A truck's steering handle swivels ±80° on this part, which stands in a fixed housing whose top face is z = 0. Two 30 mm plain bushes guide it, from z = −1 to −16 and from −27 to −42. A friction washer, 50 mm across, reaches up to z = 1 and carries it; a spring pack under the lower bush pulls it down with 350 N against a 1.5 mm circlip whose upper side is at z = −48.5. A fixed 8 mm stop pin stands 31 mm off the axis and reaches z = 4. An angle sensor with a 25 mm bore grips it between z = −54 and −75. Two steel hinge ears are welded on top, 43 mm apart between centres. Three leads, 6, 4 and 4 mm thick, pass down the middle. The worst moment is 320 Nm, from a person leaning on the handle; 200 are made a year.

Everything but the stop is round, so the spindle is turned in one piece from bar. S355 takes the welded ears without trouble.

An 80 mm table, 8 mm thick, carries the ears and sits on the friction washer. Below it the shaft runs at 30 mm through both bushes, then steps to 25 for the sensor and ends at z = −77, just past it. An 18 mm bore takes a rubber bush with a 15 mm way for the leads. Bored so, the shaft has 2,310 mm³ and sees 320 Nm / 2,310 mm³ = 139 MPa at the upper bush.

The circlip's groove lies below the lower bush, where the leaning moment no longer acts.

For the stop, an arc 8.4 mm wide and 4 deep is milled into the table's underside at 31 mm radius, 160° long between end centres. It clears the pin's top by 1 mm and lies outside the washer.

CAD program (OpenSCAD, mm):

```openscad
// Tiller spindle.

$fn = 180;
eps = 0.01;

FIT = 0.04;
CIRCLIP = [28.6, 1.5];  // DIN 471, 30 mm shaft: groove, thickness
BUSH_HOLE = 18;
TILLER_SWIVEL = 80;
SOCKET_L = 51;
TABLE_D = 80;
TABLE_T = 8;
SPINDLE_D = 30;
SPINDLE_END = 25;
SPINDLE_L = 77;
SWIVEL_STOP_R = 31;
SWIVEL_STOP_D = 8;
SPINDLE_CLIP_Z = 1 - SOCKET_L;

function unit(v) = v / norm(v);
function at(s) = [s[0] / 2, s[1]];

// Revolves [diameter, z] or [diameter, z, chamfer] about Z.
module turned(section) {
    n = len(section);
    rotate_extrude()
        polygon([
            for (i = [0 : n - 1])
                let (here = section[i], p = at(here))
                    for (q = len(here) > 2 ? [section[(i + n - 1) % n], section[(i + 1) % n]] : [here])
                        len(here) > 2 ? p + unit(at(q) - p) * here[2] : p
        ]);
}

// The DIN 471 groove in a shaft of diameter d, from z upward.
module groove(d, z) {
    floor_d = CIRCLIP[0];
    t = CIRCLIP[1];
    turned([[floor_d, z], [d + 2, z], [d + 2, z + t + 0.1], [floor_d, z + t + 0.1]]);
}

// An arc slot about Z with round ends, centred on -X.
module swivel_groove(width, height) {
    rotate([0, 0, 180 - TILLER_SWIVEL])
        rotate_extrude(angle = 2 * TILLER_SWIVEL)
            translate([SWIVEL_STOP_R - width / 2, 0])
                square([width, height]);
    for (a = [-TILLER_SWIVEL, TILLER_SWIVEL])
        rotate([0, 0, 180 + a])
            translate([SWIVEL_STOP_R, 0, 0])
                cylinder(d = width, h = height);
}

module spindle() {
    difference() {
        turned([
            [BUSH_HOLE, TABLE_T + 1, 1],
            [TABLE_D, TABLE_T + 1, 0.5],
            [TABLE_D, 1],
            [SPINDLE_D - FIT, 1],
            [SPINDLE_D - FIT, -SOCKET_L - 2, 0.8],
            [SPINDLE_END, -SOCKET_L - 2],
            [SPINDLE_END, -SPINDLE_L, 0.8],
            [BUSH_HOLE, -SPINDLE_L, 1]
        ]);
        groove(SPINDLE_D, SPINDLE_CLIP_Z);
        // the stop pin runs here
        translate([0, 0, 1 - eps])
            swivel_groove(SWIVEL_STOP_D + 0.4, 4 + eps);
    }
}

spindle();
```
